Operators stand at a machine's control column and type on a small keyboard. Design the tray for it. Heights are from the fixing line.

- Column: flat sheet-steel front, 248 mm wide, with two M4 rivet nuts 214 mm apart on the fixing line, symmetrical.
- A mouse shelf is fixed below. Its back flange lies on the same face and ends 13 mm under the line; its floor is about 105 mm under the line and reaches 140 mm out. A hand must get in there.
- A console overhangs above, its lowest edge at 52 mm, 57 mm out from the column.
- Keyboard: up to 240 × 130 mm, 22 mm high, on rubber feet.
- Somebody will lean on the front edge with 200 N.
- No sharp edges towards the hands. Dry factory; 200 a year.

The keyboard is 22 mm high and can be pushed back under the console after use, so the tray's top lies 25 mm above the fixing line and leaves 27 mm. It is 248 × 190 mm, as wide as the column. The console covers the back 57 mm, which leaves 133 mm in front of it to type on a keyboard 130 mm deep. At 140 mm, the depth of the mouse shelf, the keyboard would have its back 47 mm under the console, with 5 mm of air over the keys. The tray so reaches 50 mm past the mouse shelf; the hand gets in under its front edge, about 115 mm above the shelf's floor.

It is folded from 3 mm S235 and powder coated. A 37 mm back flange takes the two screws and stops 1 mm above the mouse shelf's flange. The front edge turns down 15 mm, so hands meet a bend. The sides turn down 30 mm to stiffen the top and leave the front open for the mouse hand. Their lower front corners hang 15 mm below the front edge, beside that hand, and would catch it if they were square: they are rounded to 10 mm, and the front edge's own lower corners to 5 mm. All cut edges are broken by 0.5 mm before coating, which the program gives as a note.

The side flanges stop short of the back for bending relief, so the root is plain sheet, 233 mm wide. There 200 N × 187 mm / 350 mm³ = 107 MPa, under half of yield. The flange's lower edge is 12 mm under the screws, so each pulls with about 1.6 kN. That is the hardest-worked point.

CAD program (build123d, mm):

```python
"""Keyboard tray, drawn in the machine's coordinates: the fixing line is at z = 1030, the column's front at y = -895 and its middle at x = 576. The operator stands towards -Y."""

import math
from dataclasses import dataclass, replace
from build123d import *

X, Y, Z = Vector(1, 0, 0), Vector(0, 1, 0), Vector(0, 0, 1)
TURNED = Rot(0, 0, 180)
CAP, BUTTON = "ISO4762", "ISO7380"
PITCH = {2: 0.4, 2.5: 0.45, 3: 0.5, 4: 0.7, 5: 0.8, 6: 1, 8: 1.25, 10: 1.5, 20: 1.5, 24: 3}  # M20 is a fine thread
CLEARANCE = {2: 2.4, 2.5: 2.9, 3: 3.4, 4: 4.5, 5: 5.5, 6: 6.6, 8: 9, 10: 11}
COUNTERBORE = {2.5: 5.5, 3: 6.5, 4: 8, 5: 10, 6: 11}


def inset(span, by):
    return (span[0] + by, span[1] - by)


def mid(span):
    return (span[0] + span[1]) / 2


def extent(span):
    return span[1] - span[0]


def row(count, pitch, middle=0):
    return [middle + (k - (count - 1) / 2) * pitch for k in range(count)]


def grid(xs, ys, zs):
    xs, ys, zs = (v if isinstance(v, (list, tuple)) else [v] for v in (xs, ys, zs))
    return [Vector(x, y, z) for x in xs for y in ys for z in zs]


def point_at(place, point):
    return (place * Pos(Vector(point))).position


def way_at(place, way):
    return point_at(place, way) - place.position


@dataclass(frozen=True)
class Bolts:
    """A screw pattern. Its points lie on the tapped face; the heads bear at `grip` along `out`, `sunk` deep in their piece."""
    d: float
    length: float
    grip: float
    out: Vector
    points: list
    head: str = CAP
    sunk: float = 0

    @property
    def depth(self):
        return math.ceil(self.length - self.grip + 1.5 * PITCH[self.d])

    def at(self, place):
        return replace(self, out=way_at(place, self.out), points=[point_at(place, p) for p in self.points])

    def hand(self, side):
        """The pattern on the right (1) or the left (-1)."""
        return replace(self, out=Vector(side * self.out.X, self.out.Y, self.out.Z), points=[Vector(side * p.X, p.Y, p.Z) for p in self.points])

    def both_ends(self):
        """The pattern at the front and at the rear of the right side."""
        return self, self.hand(-1).at(TURNED)


SHEET = 2
STOUT = 3
FRONT = -895
COLUMN_X = (452, 700)
COLUMN_MID = mid(COLUMN_X)
TRAY_FRONT = -1085  # leaves 133 in front of the console for a keyboard 130 deep
TRAY_Z = (1018, 1055)
SHELF_LIP = 15


def rivet_screws(out, points, grip=SHEET):
    """Into the rivet nuts of a sheet or tube."""
    return Bolts(4, 10 if grip <= STOUT else 12, grip, out, points, BUTTON)


TRAY_SCREWS = rivet_screws(-Y, grid(row(2, 214, COLUMN_MID), FRONT, 1030), STOUT)


def sketch(corners):
    """A face from corners (u, v) or (u, v, radius)."""
    points, ends, edges = [Vector(*c[:2]) for c in corners], [], []
    for k, (corner, p) in enumerate(zip(corners, points)):
        radius = corner[2] if len(corner) > 2 else 0
        a, b = (points[k - 1] - p).normalized(), (points[(k + 1) % len(points)] - p).normalized()
        half = math.radians(a.get_angle(b)) / 2
        setback = radius / math.tan(half)
        ends.append((p + a * setback, p + (a + b).normalized() * (radius / math.sin(half) - radius) if radius else None, p + b * setback))
    for (start, crown, end), following in zip(ends, ends[1:] + ends[:1]):
        if crown is not None:
            edges.append(Edge.make_three_point_arc(start, crown, end))
        if (following[0] - end).length > 1e-6:
            edges.append(Edge.make_line(end, following[0]))
    return Face(Wire(edges))


def offset_line(line, by):
    """The open line moved to its left."""
    points = [Vector(*p[:2]) for p in line]
    normals = [Z.cross((b - a).normalized()) for a, b in zip(points, points[1:])]
    return [tuple(p + (m + n) * (by / (1 + m.dot(n))))[:2] for p, m, n in zip(points, normals[:1] + normals, normals + normals[-1:])]


def folded(line, t=SHEET):
    """The section of sheet that lies to the left of the line. The inside radius is t, or a corner's third figure."""
    near, far = [p[:2] for p in line], offset_line(line, t)
    for k in range(1, len(line) - 1):
        a, b, c = (Vector(*p[:2]) for p in line[k - 1:k + 2])
        radius, left = line[k][2] if len(line[k]) > 2 else t, (b - a).cross(c - b).Z > 0
        near[k], far[k] = (*near[k], radius + t * left), (*far[k], radius + t * (not left))
    return near + far[::-1]


def pad(axis, span, *outlines, mode=Mode.ADD):
    """Extrudes outlines over a span: (y, z) along X, (x, z) along Y, (x, y) along Z, or along a plane's normal."""
    plane = axis if isinstance(axis, Plane) else Plane.YZ if axis == X else Plane.XZ if axis == Y else Plane.XY
    start = plane.offset(-span[1] if axis is Y else span[0])
    extrude([start * sketch(o) for o in outlines], amount=extent(span), dir=plane.z_dir, mode=mode)


def holes(steps):
    """Cuts round steps (start, way, diameter, depth) in one go."""
    add([Solid.make_cylinder(d / 2, depth, Plane(start, z_dir=way)) for start, way, d, depth in steps if depth], mode=Mode.SUBTRACT)


def drilled(*patterns):
    """Clearance holes and counterbores."""
    holes(step for b in patterns for p in b.points
          for step in ((p, b.out, CLEARANCE[b.d], b.grip), (p + b.out * b.grip, b.out, COUNTERBORE.get(b.d), b.sunk)))


(low, top), (left, right), relief = TRAY_Z, COLUMN_X, 2.5 * STOUT
with BuildPart() as p:  # all cut edges are broken by 0.5 before coating
    pad(X, inset(COLUMN_X, relief), folded([(FRONT, low), (FRONT, top), (TRAY_FRONT, top), (TRAY_FRONT, top - SHELF_LIP)], STOUT))
    pad(Y, inset((TRAY_FRONT, FRONT), relief), folded([(right, top - 30), (right, top), (left, top), (left, top - 30)], STOUT))
    fillet(p.edges().filter_by(Axis.X).filter_by_position(Axis.Z, top - 31, top - 29).group_by(Axis.Y)[0], 10)  # the side flanges' lower front corners, beside the mouse hand
    fillet(p.edges().filter_by(Axis.Y).group_by(Axis.Y)[0], 5)  # the front edge's lower corners
    drilled(TRAY_SCREWS)

result = p.part
```
